- 160 pieces a year, for the floor frame of a 105 kg machine; the same piece serves at the top and the bottom.
- It spans two mild-steel legs, 40 mm square, whose facing sides are 720 mm apart. It must be flush with them on the outside and at the frame's end.
- At mid-span, 360 mm from either leg, a round steel boss 16 mm in diameter and 40 mm long stands upright through the beam, flush above and below. It takes an M10 bolt from the table or a foot.
- Load: take half the machine's weight, 515 N, at mid-span.
- The joints to legs and boss are permanent. Indoor use, painted after assembly.

A tube 40 mm square matches the legs, so sheets and table lie flat across the joints. It is S235 with a 2 mm wall, sawn to 720 mm and welded between the legs.

The weakest place is mid-span, where the boss passes through the top and bottom walls. The hole is 16.2 mm, which lets the 16 mm boss drop in before it is welded.

Treated as simply supported, the beam sees 515 × 720/4 = 92,700 N mm. With both holes taken out, the section modulus is about 2,370 mm³, so the stress is 39 MPa against a yield of 235 MPa. The welded boss and the fixed ends lower this nominal figure.

The hole is on the centre line and goes right through, so the beam has no top, bottom or handed end. One piece fits all four places.

CAD program (build123d, mm):

```python
"""Long beam."""

from functools import cache
from build123d import *

CUT = Mode.SUBTRACT
FRAME_L = 800
TUBE, TUBE_WALL, TUBE_R = 40, 2, 3
SPAN_L = FRAME_L - 2 * TUBE
BOSS_HOLE = 16.2


def tube_section(plane):
    with BuildSketch(plane) as section:
        RectangleRounded(TUBE, TUBE, TUBE_R)  # stock tube is round at all four corners
        RectangleRounded(TUBE - 2 * TUBE_WALL, TUBE - 2 * TUBE_WALL, TUBE_R - TUBE_WALL, mode=CUT)
    return section.sketch


def frame_beam(length):
    with BuildPart() as beam:
        extrude(tube_section(Plane.YZ), length / 2, both=True)
        Hole(BOSS_HOLE / 2)
    return beam.part


@cache
def make_long_beam():
    return frame_beam(SPAN_L)


result = make_long_beam()
```
